- Clamps a mist disc in its soft seal on a water tank, and holds a soft funnel in front of it. Datum: the spray axis, z outward, z = 0 at the robot's outside.
- Tank: floor z -16.1; round seat 18 mm across, top z -15.6. Screw bosses at x ±13, top z -13.3, with 1.8 mm holes 5.2 mm deep for 2.2 x 6.5 screws. The bay is 31.6 mm wide in x.
- Seal with disc: 18 mm across, 2.8 mm thick when free, needs about 0.5 mm of squeeze.
- Funnel: end face z -11.4. Its spigot is 9.5 mm across with a flat 4.26 mm from the axis on +y, and reaches z -13.4. A bead 0.4 mm high starts at z -12.5. It is pushed in and pulled out by hand.
- Two 0.9 mm wires leave the disc toward -y.
- Scale blocks discs, so the shop must be able to change them. Wet.
- 120,000 a year.

A disc that must come out again rules out glue and welding, so two screws draw the cap onto the tank's bosses. The bosses stop it at z -13.3, which leaves 2.3 mm for the 2.8 mm seal: 0.5 mm of squeeze, however hard the screws are turned.

The cup is 18.1 mm inside and reaches down past the 18 mm seat, which centres it. Its ears are 1.9 mm thick and span 31 mm, just inside the bay.

The front hole copies the spigot, 9.6 mm with a flat, so the funnel fits only one way round. Behind a ledge 1.1 mm thick the hole opens to 10.6 mm, and there the bead snaps in. A 0.3 mm chamfer at the mouth squeezes the soft bead as it enters.

A notch 2.6 mm wide on the -y side lets the wires out. ABS is rigid enough for this short span, stands water, and moulds the cup without slides.

The part in build123d (millimetres):

```python
"""Disc cap. Two screws draw it onto the disc's seal, so that a scaled disc can be changed. It carries the nozzle"""

from math import radians, tan
from build123d import *

DRAFT = 1
DISC_SEAL_D = 18
CAP_D = 20.8
BAY_FLOOR = -16.1
DISC_SEAT = -15.6
CAP_SEAT = -13.3
CAP_FACE = -11.4
CAP_SCREW_X = 13
CAP_EAR_R = 2.3
SPIGOT_D, SPIGOT_FLAT, BEAD, BEAD_SEAT = 9.6, 4.3, 0.4, -12.5
BOARD_HOLE = 2.4
DOWN = (Align.CENTER, Align.CENTER, Align.MAX)
CUT = Mode.SUBTRACT


def level(z):
    return Plane.XY.offset(z)


def turned(*outline):
    """A body about z from its (radius, z) corners; a third number rounds that corner."""
    with BuildPart() as part:
        with BuildSketch(Plane.XZ) as section:
            Polygon(*[corner[:2] for corner in outline], align=None)
            for r, z, rounding in [corner for corner in outline if len(corner) == 3]:
                fillet(section.vertices().sort_by_distance((r, z))[0], rounding)
        revolve(axis=Axis.Z)
    return part.part


def post(d, root, end, draft=DRAFT):
    """A boss or core pin that is d across at its free end."""
    return turned((0, root), (d / 2 + abs(end - root) * tan(radians(draft)), root), (d / 2, end), (0, end))


def spigot_outline(grow, z):
    with BuildSketch(level(z)) as sketch:
        Circle(SPIGOT_D / 2 + grow)
        with Locations((0, SPIGOT_FLAT + grow)):
            Rectangle(SPIGOT_D, 2, align=(Align.CENTER, Align.MIN), mode=CUT)
    return sketch.sketch


r, pocket = CAP_D / 2, DISC_SEAL_D / 2 + 0.05
with BuildPart() as part:
    add(turned((0, CAP_FACE), (r - 1.5, CAP_FACE), (r - 0.45, CAP_FACE - 1.2), (r - 0.2, CAP_SEAT), (r - 0.25, BAY_FLOOR + 0.1), (pocket + 0.35, BAY_FLOOR + 0.1),
               (pocket + 0.05, DISC_SEAT), (pocket, CAP_SEAT), (0, CAP_SEAT)))
    with BuildSketch(level(CAP_SEAT)):
        SlotCenterToCenter(2 * CAP_SCREW_X, 2 * CAP_EAR_R + 0.4)
        with GridLocations(2 * CAP_SCREW_X, 0, 2, 1):
            Circle(BOARD_HOLE / 2, mode=CUT)
    extrude(amount=CAP_FACE - CAP_SEAT)
    extrude(spigot_outline(0, CAP_FACE), 3, dir=(0, 0, -1), mode=CUT)
    chamfer(part.faces().sort_by(Axis.Z)[-1].inner_wires().sort_by(SortBy.LENGTH)[-1].edges(), 0.3)  # leads the nozzle in
    add(post(SPIGOT_D + 2 * BEAD + 0.2, CAP_SEAT, BEAD_SEAT), mode=CUT)
    with Locations((0, -r, CAP_SEAT - 0.2)):  # the disc's wires leave here
        Box(2.6, 4, 4, align=DOWN, mode=CUT)

result = part.part
```
